This is the insulating front housing of a relay socket. Datum: centre of the back face; z points to the relay, the 35 mm rail runs along x, its front face at z 3.5.

- Relay seat at z 24.6: eight 2.36 x 10 mm pins on a 17.45 mm circle, first at 22.5° from x; post 8 x 15 mm, key 2.3 mm wide, out to y -5.4.
- Eight separate live strips, wire face z 12.8, located by 1.9 mm holes at (±4.8, ±12) and (±12, ±6.8). Pin contacts on them reach z 22.1.
- Terminal screws at x ±4.8 and ±14.4, y ±17.6; clamp plates 7.5 mm wide must not turn.
- Hold a back plate, 38.4 x 47.6 x 1.2 mm, rear face z 3.5, by its openings at x ±5.2 and ±15.6, beyond y ±21.75.
- A clip 20 mm wide leaves at +y below z 3.3; seat its spring at y 24.2, z 2.3, reaching in between the clip's shoulders, 1.7 mm apart. Two pockets in the clip, 4.5 mm wide at x ±5.2 and open to the front from z 0.8, leave room for latches. It slides out 2.2 mm, until its wings, 22.6 mm across, meet the end wall.
- M4 panel screws at x ±16.5.
- 80 N plugging and pulling; 600 V; V-0.
- 200,000 a year.

Eight live paths must stay apart in one cheap housing, so I mould it in PA6-GF30 V0 with 0.5° draft and core it from behind. Each strip gets its own chamber. The ceiling at z 12.8 holds the strip down when a relay is pulled, and a 1.8 mm peg locates it.

The pin holes are 2.7 mm with countersinks. The bore is 8.4 mm, and its keyway starts 2.7 mm wide so that draft still leaves room for the key.

Terminal bays 8 mm wide stop the clamp plates turning, and walls 1.6 mm thick at the top separate the screws.

Eight arms 0.9 mm thick hang from the sills and hook 0.55 mm behind the back plate. Bending over 7.3 mm strains them 1.4%. The bay floors above the barbs are open, so the mould forms them without slides.

The side walls lap the plate's edge, which lengthens the path from live metal to the rail. A tapered tab on the end wall seats the clip's spring.

CAD program (CadQuery, mm):

```python
"""Body."""

import cadquery as cq
from math import cos, radians, tan

DRAFT = 0.5
SLOPE = tan(radians(DRAFT))
FIT, CLOSE_FIT = 0.2, 0.1  # play between mouldings, and where one piece locates another
WIDTH, LENGTH = 40.4, 51.2
RAIL_Z, FLOOR_Z, DECK_Z, BANK_Z, BOSS_Z = 3.5, 12, 14.7, 19.6, 24.6
BANK_Y, BAY_Y, SILL_Y, SKIRT_Y = 11.5, 13.7, 21.9, 18.2
BARRIER_R, EDGE_R, BLEND_R = 1.8, 0.4, 0.6
PITCH = 9.6
BAY_W = 8
NOTCH_X, NOTCH_L = 19.2, 4.4
SILL_NOTCH_W, SILL_NOTCH_L = 2.4, 0.7
SILL_NOTCH_DEPTH = 0.7
BOSS_D, SCALLOP_X, SCALLOP_R = 24.8, 17.7, 7.4
MOUNT_X, MOUNT_W = 16.5, 4.4  # two M4 panel screws, 33 apart
RECESS_X, RECESS_Y = 19.1, 3.8
CLIP_GAP = 21
PIN_CIRCLE, PIN_HOLE, PIN_MOUTH = 17.45, 2.7, 3.3  # octal base: eight pins of 2.36 x 10
ROOF = 2.4  # length over which a hole guides its pin
BORE, KEY_R = 8.4, 5.6  # octal base: keyed post of 8 x 15
KEY_W = 2.7  # wide enough at its mouth that the draft still passes a key of 2.3
MARK_W, MARK_DEPTH, MARK_FROM, MARK_TO, SIDE_MARK_TO = 0.7, 0.4, 6, 9.2, 8.5
WALL, BOSS_WALL, THIN_WALL, PARTITION, ROOT_R = 1.4, 1.2, 0.8, 1.1, 0.3
INNER_X, INNER_Y = WIDTH / 2 - WALL, LENGTH / 2 - WALL
PIN_FAR = PIN_CIRCLE / 2 * cos(radians(22.5))
PEG_D, PEG_L, INNER_PEG, OUTER_PEG = 1.8, 1.4, (PITCH / 2, 12), (12, 6.8)  # locate the contacts
TAB_W, TAB_TAPER, TAB_LEAD, TAB_TIP = 0.8, 5, 0.7, 0.4  # tab of the end wall that seats the spring
LATCH_PITCH, LATCH_W, LATCH_TAPER, LATCH_T, LATCH_Z = 10.4, 3.5, 3, 0.9, 1.1
BARB, BARB_LAND, BARB_TIP, BARB_Z = 0.7, 0.3, 0.55, RAIL_Z - FIT  # reaches 0.55 behind the plate
STRIP = 0.8
PAD_Z = FLOOR_Z + STRIP  # face that takes the wires
PLATE_T = 1.2
PLATE_Z = RAIL_Z + PLATE_T
QUARTERS = [(1, 1), (-1, 1), (-1, -1), (1, -1)]
COLUMNS = (-1.5, -0.5, 0.5, 1.5)
LATCHES = [cq.Location((column * LATCH_PITCH, row * SILL_Y, 0), (0, 0, 1), 90 - 90 * row)
           for row in (1, -1) for column in COLUMNS]


def span(x0, x1, y0, y1, z, height):
    """Block between two x and two y, narrowed by the mould's draft away from z."""
    return (cq.Workplane(origin=((x0 + x1) / 2, (y0 + y1) / 2, z))
            .rect(x1 - x0, y1 - y0).extrude(height, taper=DRAFT))


def both_sides(x0, x1, y0, y1, z, height):
    """The same block on the right and on the left."""
    return span(x0, x1, y0, y1, z, height).union(span(-x1, -x0, y0, y1, z, height))


def rounded(width, length, radius, z, height):
    """Drafted block with rounded corners."""
    outline = cq.Sketch().rect(width, length).vertices().fillet(radius).reset()
    return cq.Workplane(origin=(0, 0, z)).placeSketch(outline).extrude(height, taper=DRAFT)


def scalloped(radius, scallop_r, z, height):
    """Drafted round boss with a scallop in each side."""
    boss = cq.Workplane(origin=(0, 0, z)).circle(radius).extrude(height, taper=DRAFT)
    for x in (-SCALLOP_X, SCALLOP_X):
        boss = boss.cut(cq.Solid.makeCone(scallop_r, scallop_r + height * SLOPE, height, cq.Vector(x, 0, z)))
    return boss


def side_slots(width, z, height):
    """Drafted slots round the two panel screws, open to the sides."""
    return (cq.Workplane(origin=(0, 0, z)).pushPoints([(-WIDTH / 2, 0), (WIDTH / 2, 0)])
            .slot2D(WIDTH - 2 * MOUNT_X + width, width).extrude(height, taper=DRAFT))


def finger(profile, tip_w, taper):
    """A profile in (y, z), whose width across x grows from its lowest point."""
    low, high = min(z for y, z in profile), max(z for y, z in profile)
    root_w = tip_w + 2 * (high - low) * tan(radians(taper))
    sides = (cq.Workplane("XZ")
             .polyline([(-tip_w / 2, low), (tip_w / 2, low), (root_w / 2, high), (-root_w / 2, high)]).close()
             .extrude(LENGTH, both=True))
    return cq.Workplane("YZ").polyline(profile).close().extrude(root_w, both=True).intersect(sides)


def latch_arm():
    """Arm under a sill; its barb springs in behind the edge of an opening in the back plate."""
    inner = -(FLOOR_Z - BARB_Z) * SLOPE
    outer, root = inner + LATCH_T, FLOOR_Z - WALL
    tip = outer - (BARB_Z - LATCH_Z) * SLOPE
    return finger([(0, FLOOR_Z), (inner, BARB_Z), (-BARB, BARB_Z), (-BARB, BARB_Z - BARB_LAND),
                   (tip - BARB_TIP, LATCH_Z), (tip, LATCH_Z), (LATCH_T, root - ROOT_R), (LATCH_T + ROOT_R, root),
                   (LATCH_T + ROOT_R, FLOOR_Z)], LATCH_W, LATCH_TAPER)


def spring_tab():
    """It enters between the clip's shoulders, and its chamfer lifts the spring off them."""
    return finger([(INNER_Y, CLOSE_FIT + TAB_LEAD), (INNER_Y + TAB_LEAD, CLOSE_FIT),
                   (INNER_Y + TAB_LEAD + TAB_TIP, CLOSE_FIT), (LENGTH / 2, RAIL_Z),
                   (INNER_Y - RAIL_Z * SLOPE, RAIL_Z)], TAB_W, TAB_TAPER)


def partition_profile(inset):
    """Outline of the partitions, where the draft has taken the inset off each side."""
    half = PARTITION / 2 - inset
    bend = half * tan(radians(22.5))
    end = LENGTH / 2
    # Diagonal wall that turns along y at both ends
    diagonal = [(PITCH + half, end), (PITCH - half, end), (PITCH - half, PITCH + bend),
                (-PITCH - half, -PITCH + bend), (-PITCH - half, -end), (-PITCH + half, -end),
                (-PITCH + half, -PITCH - bend), (PITCH + half, PITCH - bend)]
    opposite = [(-x, y) for x, y in reversed(diagonal)]
    key_w, key_l = KEY_W + 2 * (THIN_WALL - inset), KEY_R + THIN_WALL - inset

    hub = cq.selectors.BoxSelector((-PIN_FAR, -PIN_FAR, -1), (PIN_FAR, PIN_FAR, 1))
    key_corners = (cq.selectors.NearestToPointSelector((key_w / 2, -key_l, 0))
                   + cq.selectors.NearestToPointSelector((-key_w / 2, -key_l, 0)))
    bends = cq.selectors.BoxSelector((-2 * PITCH, -PITCH, -1), (2 * PITCH, PITCH, 1)) - hub
    return (
        cq.Sketch()
        .rect(2 * half, LENGTH)
        .rect(WIDTH, 2 * half)
        .face(cq.Wire.makePolygon([cq.Vector(x, y, 0) for x, y in diagonal], close=True))
        .face(cq.Wire.makePolygon([cq.Vector(x, y, 0) for x, y in opposite], close=True))
        .circle(BORE / 2 + THIN_WALL - inset)
        .push([(0, -key_l / 2)]).rect(key_w, key_l).reset()
        .clean()
        .vertices(hub - key_corners).fillet(ROOT_R + inset).reset()
        .vertices(key_corners).fillet(ROOT_R - inset).reset()
        .vertices(bends).fillet(half).reset()
    )


def chambers():
    """The room inside the body."""
    # One chamber for each contact, open to the back; its ceiling holds the strip down
    roof = BOSS_Z - ROOF
    pegs = (
        cq.Workplane(origin=(0, 0, PAD_Z))
        .pushPoints([(x * at[0], y * at[1]) for x, y in QUARTERS for at in (INNER_PEG, OUTER_PEG)])
        .circle(PEG_D / 2).extrude(-PEG_L)
        .faces("<Z").edges().chamfer(EDGE_R)
    )
    dome = scalloped(BOSS_D / 2 - BOSS_WALL, SCALLOP_R + THIN_WALL, PAD_Z, roof - PAD_Z)
    sills = span(-WIDTH, WIDTH, SILL_Y, LENGTH, PAD_Z, -STRIP - WALL)
    room = (rounded(2 * INNER_X, 2 * INNER_Y, ROOT_R, 0, PAD_Z)
            .cut(pegs).union(dome).cut(sills).cut(sills.mirror("XZ")))
    # Partitions
    height = roof - PLATE_Z
    partitions = (
        cq.Workplane(origin=(0, 0, PLATE_Z))
        .placeSketch(partition_profile(height * SLOPE),
                     partition_profile(0).moved(cq.Location((0, 0, height))))
        .loft(ruled=True)
    )
    room = room.cut(partitions)
    # Walls round the mounting slots and behind the side recesses
    room = room.cut(side_slots(MOUNT_W + 2 * WALL, PAD_Z, PLATE_Z - PAD_Z))
    room = room.cut(both_sides(RECESS_X - WALL, WIDTH, -BANK_Y - WALL, -RECESS_Y + WALL, PAD_Z, RAIL_Z - PAD_Z))
    # The side walls are rebated to lap the back plate, so that no seam runs straight to the rail
    lap = THIN_WALL + PLATE_Z * SLOPE
    rebate = (rounded(WIDTH - 2 * THIN_WALL, 2 * INNER_Y, ROOT_R, 0, PLATE_Z)
              .cut(both_sides(RECESS_X - lap, WIDTH, -BANK_Y - lap, -RECESS_Y + lap, PLATE_Z, -PLATE_Z)))
    return room.union(rebate)


room, arm, tab = chambers(), latch_arm(), spring_tab()

# Block, drafted both ways from the parting line
body = (
    rounded(WIDTH, LENGTH, BLEND_R, RAIL_Z, BANK_Z - RAIL_Z)
    .union(rounded(WIDTH, LENGTH, BLEND_R, RAIL_Z, -RAIL_Z))
    .faces(">Z").edges().fillet(EDGE_R)
)
barrier = cq.Workplane().box(2 * WIDTH, LENGTH + FIT, 2 * BANK_Z + FIT).edges("|X").fillet(BARRIER_R)
body = body.intersect(barrier)

# Deck between the banks, and the scalloped boss
body = body.cut(span(-WIDTH, WIDTH, -BANK_Y, BANK_Y, BANK_Z, DECK_Z - BANK_Z))
body = body.union(scalloped(BOSS_D / 2, SCALLOP_R, DECK_Z, BOSS_Z - DECK_Z))
body = body.faces(">Z").edges().fillet(EDGE_R)
creases = cq.selectors.BoxSelector((-PIN_FAR, -BAY_Y, DECK_Z + 1), (PIN_FAR, BAY_Y, BANK_Z - 1))
body = body.edges(creases).fillet(BLEND_R)

# Rail channel and the gap for the clip
channel = (span(-WIDTH, WIDTH, -SKIRT_Y, SKIRT_Y, 0, RAIL_Z)
           .union(span(-CLIP_GAP / 2, CLIP_GAP / 2, 0, LENGTH, 0, RAIL_Z)))
body = body.cut(channel).union(tab)

# Mounting slots and side recesses
body = body.cut(side_slots(MOUNT_W, DECK_Z, -DECK_Z))
body = body.cut(both_sides(RECESS_X, WIDTH, -BANK_Y, -RECESS_Y, BANK_Z, -BANK_Z))

# Terminal bays, with notches in the side walls
bays = both_sides(NOTCH_X - WALL, NOTCH_X, BAY_Y, BAY_Y + NOTCH_L, BANK_Z, FLOOR_Z - BANK_Z)
for column in COLUMNS:
    x = column * PITCH
    bays = bays.union(span(x - BAY_W / 2, x + BAY_W / 2, BAY_Y, LENGTH, BANK_Z, FLOOR_Z - BANK_Z))
body = body.cut(bays).cut(bays.mirror("XZ"))
body = body.cut(room)
for latch in LATCHES:
    body = body.union(cq.Workplane(obj=arm.val().moved(latch)))
sill_notches = (
    cq.Workplane(origin=(0, 0, FLOOR_Z))
    .rarray(PITCH, 2 * SILL_Y, 2, 2).rect(SILL_NOTCH_W, 2 * SILL_NOTCH_L)
    .extrude(-SILL_NOTCH_DEPTH, taper=DRAFT)
)
body = body.cut(sill_notches)

# Octal receptacle: keyed bore, pin holes, grooves between the holes
bore = (cq.Workplane(origin=(0, 0, BOSS_Z)).circle(BORE / 2).extrude(-BOSS_Z, taper=DRAFT)
        .union(span(-KEY_W / 2, KEY_W / 2, -KEY_R, 0, BOSS_Z, -BOSS_Z)))
body = body.cut(bore)
top = cq.Workplane(origin=(0, 0, BOSS_Z))
body = (body.copyWorkplane(top).polarArray(PIN_CIRCLE / 2, 22.5, 360, 8)
        .cskHole(PIN_HOLE, PIN_MOUTH, 40, depth=ROOF))
for angle, end in ((0, SIDE_MARK_TO), (45, MARK_TO), (90, MARK_TO), (135, MARK_TO)):
    body = (body.copyWorkplane(top).polarArray((MARK_FROM + end) / 2, angle, 360, 2)
            .rect(end - MARK_FROM, MARK_W).cutBlind(-MARK_DEPTH))

result = body
```
